A bench microscope's cast stand is open underneath. This plate closes it, carries two mirrors and a lens holder, and stands on the feet. 2,000 a year.

Datum in mm: x from the centre plane, y rearwards, the front pillar's axis at y = -57.
- Stand outline: x ±35, round front ending at y = -92.8; from y = 197 it widens, 30 degrees from the x axis, to x ±95, and ends at y = 256.
- Stand threads M3: (±30.5, -50), (±30.5, 10), (±44, 208.5). Dowels, 3 mm: (-30.5, -20), (30.5, 178).
- Each mirror seat rocks on a 4 mm ball, at (0, 128) and (0, -59). M3 screws aim it from below: (±7, 125), (0, 134); (±7, -56), (0, -65).
- Lens holder, M3: (±10, -26). Earth terminal, M3: (-45, 228).
- Bonded feet, 12 mm across, 3 mm high: (±24, -67), (±85, 243), up to 8 mm inside the stand's wall.
- The microscope weighs up to 16 kg and may rock on two feet.
- Refitting must not disturb the mirrors. Spills must drain.

The plate is flat, and apart from the bonded feet its interfaces are holes, so I laser-cut it from 2 mm DC01 steel. Zinc plating protects it and still lets the earth terminal make contact.

The thickness follows from the feet. Rocking on two of them puts 16 x 9.81 / 2 = 78 N on each, 8 mm from the wall. Over the foot's own 12 mm of width that is 78 x 8 / (12 x 2² / 6) = 78 MPa. At 1 mm it would be about 312 MPa, and the plate would bend.

The mirror balls sit in plain 3.4 mm holes. A 4 mm ball sinks 0.95 mm into such a hole, so it stays within the plate. The aiming screws pass through 3.4 mm holes, which leave them room to tilt with the seat.

Only the two dowel holes are machined after the laser. They bring the plate back to its place, while the fixing screws have clearance. The one at (-30.5, -20) is reamed to 3.03 mm. The one at (30.5, 178) is a milled slot, 3.03 mm wide in x and 3.5 mm long in y. Two round holes couldn't be relied on: the dowels are 207 mm apart, and their play would let the spacings of plate and stand differ by only about 0.025 mm. Between 20 and 40 °C the aluminium stand alone outgrows the steel plate by 207 x 0.00001 x 20 = 0.04 mm. The slot gives its dowel (3.5 - 3) / 2 = 0.25 mm each way in y, and its width still keeps the plate from turning. A 4.5 mm hole at (0, 160) drains spills. The outline stays inside the stand's edge all round.

CAD program (CadQuery, mm):

```python
"""Bottom plate."""

from math import sqrt
import cadquery as cq

TUBE_Y = -57
AXIS_Y = 126
SCOOP_Y = 219
REAR_Y = 256
NOSE_R = 36.5
SPINE_HALF = 35
REAR_HALF = 95
WING_Y = 198
PLATE_T = 2
PLATE_SCREWS = [(side * x, y) for x, y in ((30.5, -50), (30.5, 10), (44, 208.5)) for side in (-1, 1)]
PLATE_PINS = [(-30.5, -20), (30.5, 178)]  # a round hole, and a slot along y
PLATE_EARTH = (-45, 228)
DRAIN_AT = (0, 160)
SEAT_BALL = (0, 2)
SEAT_SCREWS = [(-7, -1), (7, -1), (0, 8)]
FIELD_Y = -26
FIELD_SCREWS = [(-10, 0), (10, 0)]

SEAT = [*SEAT_SCREWS, SEAT_BALL]
SEATS = [(x, AXIS_Y + y) for x, y in SEAT] + [(-x, TUBE_Y - y) for x, y in SEAT]


def nose(r, half, back):
    """A round front between flat sides."""
    y = -sqrt(r * r - half * half)
    return (
        cq.Workplane("XY", origin=(0, TUBE_Y, 0))
        .moveTo(-half, y)
        .threePointArc((0, -r), (half, y))
        .lineTo(half, back)
        .lineTo(-half, back)
        .close()
    )


def mirrored(*points):
    """An outline from its right half."""
    return cq.Workplane("XY").polyline([*points, *[(-x, y) for x, y in reversed(points)]]).close()


spine = nose(NOSE_R - 1.5, SPINE_HALF - 0.8, SCOOP_Y - TUBE_Y).extrude(PLATE_T)
wings = (
    mirrored((30, WING_Y - 2), (REAR_HALF - 1.5, 233), (REAR_HALF - 1.5, REAR_Y - 1))
    .extrude(PLATE_T)
    .edges("|Z")
    .fillet(3)
)

result = (
    spine.union(wings)
    .faces(">Z")
    .workplane(origin=(0, 0, PLATE_T))
    .pushPoints([*PLATE_SCREWS, PLATE_EARTH, *SEATS])
    .hole(3.4)
    .pushPoints(PLATE_PINS[:1])
    .hole(3.03)
    .pushPoints(PLATE_PINS[1:])
    .slot2D(3.5, 3.03, 90)  # lets the stand outgrow the plate
    .cutThruAll()
    .pushPoints([DRAIN_AT])
    .hole(4.5)
    .pushPoints([(x, FIELD_Y + y) for x, y in FIELD_SCREWS])
    .hole(3.4)
)
```
